Behind the suction mouth of a cleaning robot, dirt that the brush misses would slip away under the machine. Design the lip that stops it and holds it for the next sweep.

Heights are from the floor, and distances back from the mouth's rear edge. The mouth is 142 mm long. Behind it the frame has a flat underside at height 7, which runs back 9.3 mm. Four round posts, 4.2 mm across, hang from it to height 6.1. They are 4.6 mm back, at 16.5 and 64.5 mm each side of the middle. An ABS clamp plate, 2.4 mm thick, is screwed up against these posts. Its front edge is 1.2 mm back and its underside is at height 3.7.

The robot drives at 0.3 m/s, mostly forward but also in reverse, over hard floors, joints and rugs, wet and dry. It must not scratch floors. One per robot, 60,000 a year.

It has to bend over joints in both directions and leave no marks, so I mould it from TPE. One L section does everything: a flat foot for the clamp and a lip hanging down at the mouth.

The lip is 1 mm thick at its root and 0.7 at the tip, so the bend spreads further down it, though in reverse it is still sharpest at the root. It ends 0.4 mm above the floor. On a hard floor it then doesn't drag or wear, while coarser grit is still stopped. Driving forward, it leans on the clamp's front edge, 0.1 to 0.2 mm behind it, and only the lowest 3.3 mm flexes.

The foot is 1.1 mm thick in a gap of 0.9. The clamp comes to rest on the posts, so the foot is squeezed by 0.2 mm there, however hard the screws are driven. Midway between posts the clamp bows by about as much and barely squeezes it. Four 4.4 mm holes fit round the posts and keep the strip from creeping. At 141.4 mm it fills the mouth's length with 0.3 mm free at each end.

CAD program (CadQuery, mm):

```python
"""Scraper. x points to the robot's rear, and the mouth's rear edge lies at x = 47.7; y = 0 is the mouth's middle, z = 0 the floor."""

import cadquery as cq

GAP = 0.2  # a hole is so much wider than its post
FRAME = (12, 57, 76.5)
MOUTH = (15, 47.7, 71)
SCRAPER_X, SCRAPER_YS = 52.3, (-64.5, -16.5, 16.5, 64.5)
SCRAPER_SEAT, SCRAPER_BOSS, SCRAPER_SQUEEZE = 6.1, 4.2, 0.2

SCRAPER_SCREWS = [(SCRAPER_X, y) for y in SCRAPER_YS]

under = SCRAPER_SEAT - SCRAPER_SQUEEZE
scraper = (
    cq.Workplane("XZ")
    .polyline([
        (MOUTH[1] + 0.1, 7),
        (FRAME[1] - 0.4, 7),
        (FRAME[1] - 0.4, under),
        (MOUTH[1] + 1.1, under),
        (MOUTH[1] + 0.9, 0.4),
        (MOUTH[1] + 0.2, 0.4),
    ])
    .close()
    .extrude(MOUTH[2] - 0.3, both=True)
    .copyWorkplane(cq.Workplane("XY", origin=(0, 0, 7)))
    .pushPoints(SCRAPER_SCREWS)
    .hole(SCRAPER_BOSS + GAP)
)

result = scraper
```
